- A ring that fends a pool cleaner off steps and carries a float and a weight that right it.
- Datum: the neck's axis, and the top of the collar below (height 0).
- Neck: 35 mm across, free from 0 to 25.6 mm, where a bead stops the wheel.
- Stops: two lugs on the collar, each 24° long and 2.8 mm high, reaching to radius 19.9 and centred 90° from the float. The wheel must turn 30° each way before it meets them.
- Float: 67 mm across, 42 mm wide; pin at radius 160.5, height -7.9.
- Weight, opposite: hub 16 mm wide; pin at radius 137, height 5.1. Its arm needs a rest at radius 152, height -1.4.
- Both pins are 5.2 mm with a 4 mm far end.
- Loads: float 0.8 N up, weight 0.5 N down, and knocks from walls.
- Chlorinated water, sun; 30,000 needed yearly.

Knocks call for a material that gives and does not crack, so sleeve, ring and both forks are one polypropylene moulding. The grade must be stabilised against sun and chlorine, as plain polypropylene turns brittle there.

The rim is 314 mm across, with an oval section of 4.4 × 7.5 mm and no edge to catch on. Eight spokes 3.8 mm wide tie it to the hub. The sleeve is 25 mm long, which leaves 0.3 mm at each end, and runs on the neck with 0.25 mm all round. Two notches of 84° in its foot give the 24° lugs their 30° each way.

The float's pin lies 13 mm below the rim's plane, so that side of the wheel slopes down to it from 62 mm out, and the mould's parting follows. The rim opens there, and a fork 42.8 mm wide takes the float. Two slides core its eyes. At the weight the rim is in the way of a slide, so those eyes are cored half from above and half from below.

CAD program (build123d, mm):

```python
"""Deflector wheel. The origin is on the neck's axis in the rim's plane, 5.1 mm above the collar's top; the float is toward +X."""

import math
from build123d import *

DRAFT = 0.6  # degrees, on the deep faces of the mouldings
RIDGE = 0.4  # what an unmelted weld below the collar adds to its height
BALL_Z = 467
COLLAR_TOP = 49
NECK_R = 17.5
BEADS = (542, 549)
WHEEL_Z = 521.5
RIM_R = 155
RIM_W = 4.4
RIM_H = 7.5
SPOKES, SPOKE_W, HUB_R, SLEEVE_R = 8, 3.8, 42, 21
WHEEL_SWING, LUG_ARC, LUG_H = 30, 24, 2.8  # it yields that far each way; then two lugs on the collar let float and weight right the cleaner
DROOP_X, BAR_X = 62, 112  # the float's side dips from here on; cross bar of its fork
FLOAT_X = 160.5
FLOAT_DROP = 13
FLOAT_W = 42
EYE_R, FORK_T = 5, 4.2
AXLE_D = 5.2
AXLE_END = 4
EYE_HOLES = {-1: AXLE_D + 0.2, 1: AXLE_END + 0.2}
WEIGHT_X = 137
WEIGHT_HUB = 16
REST_DROP = 6.5


def sin(angle):
    return math.sin(math.radians(angle))


def cos(angle):
    return math.cos(math.radians(angle))


def tan(angle):
    return math.tan(math.radians(angle))


def polar(radius, angle):
    return radius * cos(angle), radius * sin(angle)


def taper(length):
    """What a face of that length leans by its draft."""
    return abs(length) * tan(DRAFT)


def outline(points, plane=Plane.XY):
    """A sketch through corners (x, y), or (x, y, radius) where they are rounded."""
    face = Face(Wire.make_polygon([p[:2] for p in points]))
    for p in points:
        if len(p) > 2 and p[2]:
            face = face.fillet_2d(p[2], [face.vertices().sort_by_distance((*p[:2], 0))[0]])
    return plane * (face if face.normal_at().Z > 0 else -face)


def mirrored(points):
    """Half an outline, completed across its first axis."""
    return [*points, *((p[0], -p[1], *p[2:]) for p in reversed(points) if p[1])]


def turned(points, at=(0, 0, 0)):
    """A body of revolution about Z, from corners (radius, z)."""
    return Pos(*at) * Solid.revolve(outline(points, Plane.XZ), 360, Axis.Z)


def sector(r0, r1, z0, z1, arc, middle):
    """A piece of a ring about Z."""
    return Rot(0, 0, middle - arc / 2) * Solid.revolve(outline([(r0, z0), (r1, z0), (r1, z1), (r0, z1)], Plane.XZ), arc, Axis.Z)


def bore(at, d, z0, z1):
    """A plain cylinder: a short hole or seat without draft."""
    return turned([(0, z0), (d / 2, z0), (d / 2, z1), (0, z1)], at)


def block(at, length, width, tip, root, corner=1):
    """A drafted pad or pocket: length by width at the height tip, and larger toward root."""
    ends = [outline(mirrored([(length / 2 + s, width / 2 + s, corner + s), (-length / 2 - s, width / 2 + s, corner + s)]), Plane.XY.offset(z)) for z, s in ((tip, 0), (root, taper(root - tip)))]
    return Pos(*at) * Solid.make_loft([e.outer_wire() for e in ends], ruled=True)


NECK_SEAT = BALL_Z + RIDGE + COLLAR_TOP
DROOP = FLOAT_DROP / (FLOAT_X - DROOP_X)
FORK_Y, PRONG_Y = FLOAT_W / 2 + 0.4 + FORK_T / 2, WEIGHT_HUB / 2 + 0.3 + FORK_T / 2
FORKS = [(FLOAT_X, FORK_Y, -FLOAT_DROP), (-WEIGHT_X, PRONG_Y, 0)]


def lozenge(width, high, plane):
    """Section of the spokes: widest at the parting, with rounded crests."""
    x, y = width / 2, high / 2
    return outline([(x, 0), (0.78 * x, y, 0.55 * x), (-0.78 * x, y, 0.55 * x), (-x, 0), (-0.78 * x, -y, 0.55 * x), (0.78 * x, -y, 0.55 * x)], plane)


def spoke(a, b, high_a, high_b):
    way = (Vector(*b) - Vector(*a)).normalized()
    return Solid.make_loft([lozenge(SPOKE_W, h, Plane((*p, 0), x_dir=(-way.Y, way.X, 0), z_dir=way)).outer_wire() for p, h in ((a, high_a), (b, high_b))], ruled=True)


def eye(x, y, z, radius):
    """A round end of a fork, across the wheel."""
    t = FORK_T / 2
    return Pos(x, y, z) * Rot(90, 0, 0) * turned([(0, -t), (radius, 0.15 - t, 1), (radius, t - 0.15, 1), (0, t)])


def eye_hole(x, z, side, start, end):
    return Pos(x, 0, z) * Rot(-90 * side, 0, 0) * bore((0, 0), EYE_HOLES[side], start, end)


gap = math.degrees(math.asin(FORK_Y / RIM_R))
angles = [(k + 0.5) * 360 / SPOKES for k in range(SPOKES)]
low, high = NECK_SEAT + 0.3 - WHEEL_Z, BEADS[0] - 0.3 - WHEEL_Z
r, bar = NECK_R + 0.25, BAR_X * tan(angles[0])
hub = [(r + taper(low) + 0.4, low), (SLEEVE_R - 0.2, low), (SLEEVE_R, -1.3), (HUB_R - 2.8, -1.3), (HUB_R - 2.5, -8), (HUB_R - 0.3, -8), (HUB_R, 0), (HUB_R - 0.3, 3), (HUB_R - 2.5, 3), (HUB_R - 2.8, 1.3),
       (SLEEVE_R, 1.3), (SLEEVE_R - 0.4, high), (r + taper(high), high), (r, 0), (r + taper(low), low + 0.4)]
with BuildPart() as flat:
    add(Rot(0, 0, gap) * Solid.revolve(Face(Wire([Edge.make_ellipse(RIM_W / 2, RIM_H / 2, Plane.XZ.shift_origin((RIM_R, 0, 0)))])), 360 - 2 * gap, Axis.Z))
    add([spoke(polar(SLEEVE_R - 1.5, a), polar(RIM_R, a), 8, 4.4) for a in angles])
    add(spoke((BAR_X, -bar), (BAR_X, bar), 5.6, 5.6))
    for side in (1, -1):
        add(spoke((BAR_X, side * FORK_Y), (FLOAT_X - 2, side * FORK_Y), 5, RIM_H + 0.6))
        add(spoke((1.8 - HUB_R, side * PRONG_Y), (3.5 - WEIGHT_X, side * PRONG_Y), 7, 5))
dipped = flat.part.split(Plane.YZ.offset(DROOP_X)).transform_geometry(Matrix([[1, 0, 0, 0], [0, 1, 0, 0], [-DROOP, 0, 1, DROOP * DROOP_X]]))
with BuildPart() as wheel:
    add(flat.part)
    split(bisect_by=Plane.YZ.offset(DROOP_X), keep=Keep.BOTTOM)
    add([dipped, turned(hub)])
    add([sector(NECK_R, SLEEVE_R + 1, low, low + LUG_H + 0.2, LUG_ARC + 2 * WHEEL_SWING, middle) for middle in (90, -90)], mode=Mode.SUBTRACT)
    add(block((3 - RIM_R, 0), 4, 6, -REST_DROP, 0, 0.8))
    for x, y, z in FORKS:
        add([eye(x, side * y, z, EYE_R) for side in (1, -1)])
    add([eye_hole(x, z, side, 0, y + FORK_T) for x, y, z in FORKS for side in (1, -1)], mode=Mode.SUBTRACT)
    for side, d in EYE_HOLES.items():  # the rim bars a slide from the weight's eyes: they are cored half from below and half from above
        add([block((-WEIGHT_X, side * (PRONG_Y + out * FORK_T / 2)), d + 0.1, FORK_T, 0, -out * 2 * EYE_R, 0.1) for out in (1, -1)], mode=Mode.SUBTRACT)

result = wheel.part
```
